In an air pipettor, this plunger must draw at least 900 µl in 20 mm of stroke. Heights are from the closed end of its 8.4 mm bore. A fixed O-ring, 8 x 1.5 mm, lies between 22.1 and 23.8 mm, and a plastic guide bush of 8.07 mm bore fills the rest up to the barrel's end at 28.3 mm. A motor's M3 screw end holds the plunger and a 4 mm guide plate on top of it. That plate must clear the barrel at the bottom of the stroke and a shelf at 54.3 mm at the top. The motor gives 30 N. Moist air reaches the parts, and 150 are needed a year.

The seal stands still and the plunger slides through it, so the plunger's surface decides both leakage and wear. I turn it from 303 stainless steel and grind it to 8 mm over its full length. There is no groove to interrupt the sealing surface. It displaces 50.27 x 20 = 1,005 µl.

The length is 29.7 mm. Starting 0.3 mm above the closed end, its top stands at 30 mm, clear of the barrel. At full stroke the guide plate reaches 54 mm, 0.3 mm under the shelf, and the lower end is at 20.3 mm, still below the O-ring. Small 0.4 mm chamfers lead it through the ring without cutting it. The top is tapped M3 for 6 mm of screw.

The part in CadQuery (millimetres):

```python
"""Piston. z = 0 is its lower end, which at the bottom of the stroke stands 0.3 mm above the closed end of the bore. PISTON_Z gives its two ends as heights in the whole machine; only their difference counts here."""

import cadquery as cq

PITCH = {2: 0.4, 2.5: 0.45, 3: 0.5, 4: 0.7, 5: 0.8, 6: 1, 8: 1.25, 10: 1}
LEAD_IN = 0.4


def size(span):
    return span[1] - span[0]


PISTON_D = 8
PISTON_Z = (408, 437.7)
PISTON_DEPTH = 6


def blind_thread(work, d, depth):
    """A tapped hole for a screw that enters by depth, with the tap's run-out and the core drill below it."""
    core = round(d - PITCH[d], 1) if d > 2.5 else d - PITCH[d]
    return work.cboreHole(core, d, depth + 2 * PITCH[d], depth + 5 * PITCH[d])


length = size(PISTON_Z)
part = (
    cq.Workplane("XY")
    .circle(PISTON_D / 2)
    .extrude(length)
    .faces("<Z or >Z")
    .edges()
    .chamfer(LEAD_IN)
)
part = blind_thread(part.faces(">Z").workplane(origin=(0, 0, length)), 3, PISTON_DEPTH)

result = part
```
